The dry equipment bay of a small unmanned aircraft ends ahead of a motor cowl that is open to rain. A partition must close the bay there.

Datum: centre line, at the level of the body's seam.
- The inner walls are 116 mm either side at the seam. Below, they curve in to 78 mm under it at the centre line. Above, they run up to a flat roof 93 mm over the seam, where they are 88 mm either side. These sizes are at the rear face; ahead of it the walls open out, by 0.13 mm a side and 0.32 mm at the bottom for each millimetre.
- An equipment deck, its top level with the seam, ends against the front face. The cowl's front wall lies on the rear face.
- Motor supply and signal leads pass through a rubber plug made for a 24 x 10 mm opening with 2 mm corners, centred 34 mm below the seam.
- No flight load; only splashes and the pull of the leads.
- 60 a year.

This is a wall that keeps water out and carries next to nothing, so I want it light, flat and easy to bond. Birch plywood 1.5 mm thick, cut on the laser and varnished, does that, and the laser follows the body's curve without a tool.

The outline runs 0.1 mm inside the walls at the rear face, which is the bond line. The laser cuts the edge square while the walls open out forward, so at the front face the gap is 0.3 mm at the sides and 0.6 mm at the bottom. Thickened epoxy fills that, and the gap under the roof. The walls curve differently above and below the seam, so each half of the outline follows its own. The top is cut straight at 92.5 mm above the seam, just under the flat roof.

There are no lightening holes, since each would need closing again. The only opening is the 24 x 10 mm slot for the rubber plug, with 2 mm corners so that the plug seals all round. The plain faces leave the deck's end and the cowl's front wall flat areas to be glued to.

The part in FreeCAD (millimetres):

```python
"""Tail frame. Closes the dry pod against the cowl, which is open to the motor and drained.

x = 0 is the centre line, y runs aft from the aircraft's nose and z up. The seam lies at z = 250, the front face at y = 828.5 and the rear face at y = 830.
"""

import FreeCAD as App
import Part
from FreeCAD import Vector
import math

GLUE = 0.1  # bond line
TAIL_FRAME_PLY = 1.5
POD_ROWS = [
    (0, 0, 250, 250, 250, 2.2, 2.2),
    (12, 19, 232, 267, 250, 2.2, 2.2),
    (40, 44, 209, 285, 250, 2.2, 2.3),
    (90, 73, 185, 309, 250, 2.3, 2.5),
    (160, 99, 166, 334, 250, 2.4, 2.6),
    (250, 118, 152, 356, 250, 2.6, 2.7),
    (350, 128, 146, 369, 250, 2.9, 2.8),
    (450, 130, 144, 374, 250, 3.3, 2.8),
    (550, 130, 144, 374, 250, 3.4, 2.8),
    (650, 129, 144, 373, 250, 3.4, 2.8),
    (740, 126, 147, 371, 250, 3.4, 2.8),
    (830, 117, 171, 365, 250, 3.2, 2.7),
    (900, 102, 199, 360, 261, 2.9, 2.6),
    (980, 78, 233, 353, 284, 2.6, 2.5),
    (1068, 50, 268, 346, 304, 2.5, 2.5),
]
SEAM_Z = 250  # the body's upper and lower shells meet here; the deck's top is level with it
COWL_Y = 830
POD_WALL = 0.7
SHELL_WALL = 1
DRAFT = 3  # of the shells at their seam
TAIL_FRAME_TOP = 342.5
TAIL_LEADS_Z = 216
LEAD_SLOT = (24, 10, 2)
sin, cos, tan = (lambda a, f=f: f(math.radians(a)) for f in (math.sin, math.cos, math.tan))


def table_row(rows, y):
    """A table's row at any station, on curves that never overshoot its rows."""
    knots = [math.sqrt(row[0]) for row in rows]
    rates = [[(v - u) / (q - p) for u, v in zip(a[1:], b[1:])] for a, b, p, q in zip(rows, rows[1:], knots, knots[1:])]
    slopes = [rates[0], *([2 * p * q / (p + q) if p * q > 0 else 0 for p, q in zip(a, b)] for a, b in zip(rates, rates[1:])), rates[-1]]
    k = max(i for i, knot in enumerate(knots[:-1]) if knot <= math.sqrt(y))
    h = knots[k + 1] - knots[k]
    t = (math.sqrt(y) - knots[k]) / h
    return [(1 + 2 * t) * (1 - t) ** 2 * a + t * (1 - t) ** 2 * h * p + t * t * (3 - 2 * t) * b + t * t * (t - 1) * h * q for a, b, p, q in zip(rows[k][1:], rows[k + 1][1:], slopes[k], slopes[k + 1])]


def table_inside(rows, y, wall):
    """A row that begins with half width, bottom and top, one wall further in."""
    row, ahead = table_row(rows, y), table_row(rows, y + 0.01)
    return [row[k] + way * wall * math.hypot(1, (ahead[k] - row[k]) / 0.01) for k, way in enumerate((-1, 1, -1))] + row[3:]


def smooth_curve(points, start, end):
    """A cubic spline through evenly timed points, with its end tangents given."""
    last = len(points) - 1
    slopes = [start] + [Vector(0, 0, 0)] * (last - 1) + [end]
    for _ in range(50):
        for i in range(1, last):
            slopes[i] = ((points[i + 1] - points[i - 1]) * 3 - slopes[i - 1] - slopes[i + 1]) * 0.25
    poles = [points[0], points[0] + start * (1 / 3)]
    for p, m in zip(points[1:-1], slopes[1:-1]):
        poles += [p - m * (1 / 3), p + m * (1 / 3)]
    poles += [points[-1] - end * (1 / 3), points[-1]]
    curve = Part.BSplineCurve()
    curve.buildFromPolesMultsKnots(poles, [4] + [2] * (last - 1) + [4], [float(k) for k in range(last + 1)], False, 3)
    return curve


def pod_section(y, wall, side):
    """The inside at y; side 1 or -1 gives the upper or lower half, which runs on past the seam."""
    half, bottom, top, mid, *fullness = table_inside(POD_ROWS, y, wall)
    high, n = (top - SEAM_Z, fullness[0]) if side > 0 else (bottom - SEAM_Z, fullness[1])
    lean, turns = tan(DRAFT) * abs(high), [k * 180 / 400 for k in range(401)]
    rise = [abs(sin(t)) ** (2 / n) if 0 < t < 180 else 0 for t in turns]
    fine = [Vector((half - lean * r) * math.copysign(abs(cos(t)) ** (2 / n), cos(t)), y, SEAM_Z + high * r) for t, r in zip(turns, rise)]
    run = [0]
    for a, b in zip(fine, fine[1:]):
        run.append(run[-1] + (b - a).Length)
    step = run[-1] / 12
    through = [fine[0]]
    for k in range(1, 12):
        s = step * k
        i = max(j for j, length in enumerate(run) if length <= s)
        through.append(fine[i] + (fine[i + 1] - fine[i]) * ((s - run[i]) / (run[i + 1] - run[i])))
    through.append(fine[-1])
    size = math.hypot(lean, high)
    start = Vector(-lean, 0, high) * (step / size)
    end = Vector(-lean, 0, -high) * (step / size)
    through = [fine[0] - start, *through, fine[-1] + end]
    arc = smooth_curve(through, start, end).toShape()
    return Part.Wire([arc, Part.LineSegment(through[-1], through[0]).toShape()])


TAIL_FRAME_Y = COWL_Y - TAIL_FRAME_PLY


def lead_slot():
    w, l, r = LEAD_SLOT
    slot = Part.makeBox(w, TAIL_FRAME_PLY, l, Vector(-w / 2, TAIL_FRAME_Y, TAIL_LEADS_Z - l / 2))
    return slot.makeFillet(r, [e for e in slot.Edges if e.BoundBox.YLength > TAIL_FRAME_PLY / 2])


halves = []
for side, wall, reach in ((1, SHELL_WALL, TAIL_FRAME_TOP - SEAM_Z), (-1, POD_WALL, 100)):
    plate = Part.Face(pod_section(COWL_Y, wall + GLUE, side)).extrude(Vector(0, -TAIL_FRAME_PLY, 0))
    half = Part.makeBox(300, TAIL_FRAME_PLY, reach, Vector(-150, TAIL_FRAME_Y, min(SEAM_Z, SEAM_Z + side * reach)))
    halves.append(plate.common(half))

frame = halves[0].fuse(halves[1]).removeSplitter()
result = frame.cut(lead_slot())
Part.show(result)
```
